A USB radio stick, 5 g, is pushed into the front of a rack instrument and stays there for years. Its type A plug is 12 x 4.5 mm. This part receives it, stands on a circuit board and looks out through a steel wall 1.21 mm thick.

From the board's top and the wall's outer face, the opening is 15.3 mm wide and runs from 0.4 below to 7.4 above; the board begins 2 mm behind the face. Two 2.3 mm holes in the board lie 6.57 mm to each side of the opening's middle, 9.8 behind the face. The shield has to touch the opening's bare edge. Dry rooms, 4,000 pieces yearly.

This is a standard connector, so I buy a right-angle USB-A socket with a nickel-plated shield. The shape I ask for is 14.5 mm wide, 7 high and 14 deep, which sits in the opening with 0.4 mm all round and 0.5 mm proud of the wall.

The mouth is 12.5 x 5.1 mm, a quarter of a millimetre or more round the plug on each side, and 8.8 deep. The tongue, 11.1 x 1.8, fills only the upper half, so the stick goes in one way up.

Six sprung fingers, two above, two below and one at each side, reach the wall's edge and earth the shield. Two soldered pegs through the board hold the socket when the stick is pushed in or pulled.

CAD program (CadQuery, mm):

```python
"""Wireless socket."""

import cadquery as cq

CUT_PLAY = 0.4
USB_W, USB_ROW, USB_H, USB_L, USB_DEEP = 14.5, 8.5, 7, {1: 14, 2: 17}, 8.8


def usb_pegs(rows):
    return [(s * 6.57, -back) for s in (-1, 1) for back in (10.3, 15.95)[:rows]]


def usb_height(rows):
    return USB_H + (rows - 1) * USB_ROW


def panel_fingers(w, h, across, up):
    """Sprung tabs round a shield's nose, as the bare edge of the cut-out presses them; free, they stand 0.5 higher."""
    finger = (
        cq.Workplane("YZ")
        .polyline([(0, 0), (-0.7, CUT_PLAY), (-1.5, CUT_PLAY), (-2.4, 0)])
        .close()
        .extrude(1.5, both=True)
    )
    fingers = []
    for angle, side, reach, count in ((0, w, h, across), (90, h, w, up), (180, w, h, across), (270, h, w, up)):
        for i in range(count):
            fingers.append(
                finger.translate(((i - (count - 1) / 2) * side / count, 0, reach / 2))
                .rotate((0, 0, 0), (0, 1, 0), angle)
                .translate((0, 0, h / 2))
            )
    return fingers


def make_usb_socket(rows):
    """USB type A: mouth 12.5 x 5.1 round the tongue. z = 0 is the board's top; y = 0 is the socket's own face, 0.5 in front of the wall's outer face."""
    socket = (
        cq.Workplane("XY")
        .box(USB_W, USB_L[rows], usb_height(rows), centered=(True, False, False))
        .translate((0, -USB_L[rows], 0))
    )
    for finger in panel_fingers(USB_W, usb_height(rows), 2, rows):
        socket = socket.union(finger)

    middles = [USB_H / 2 + row * USB_ROW for row in range(rows)]
    tongue = cq.Workplane("XZ").pushPoints([(0, z + 1.8 / 2) for z in middles]).rect(11.1, 1.8).extrude(USB_DEEP)
    mouth = cq.Workplane("XZ").pushPoints([(0, z) for z in middles]).rect(12.5, 5.1).extrude(USB_DEEP).cut(tongue)
    pegs = cq.Workplane("XY").pushPoints(usb_pegs(rows)).rect(0.4, 1.8).extrude(-3)
    return socket.cut(mouth).union(pegs)


result = make_usb_socket(1)
```
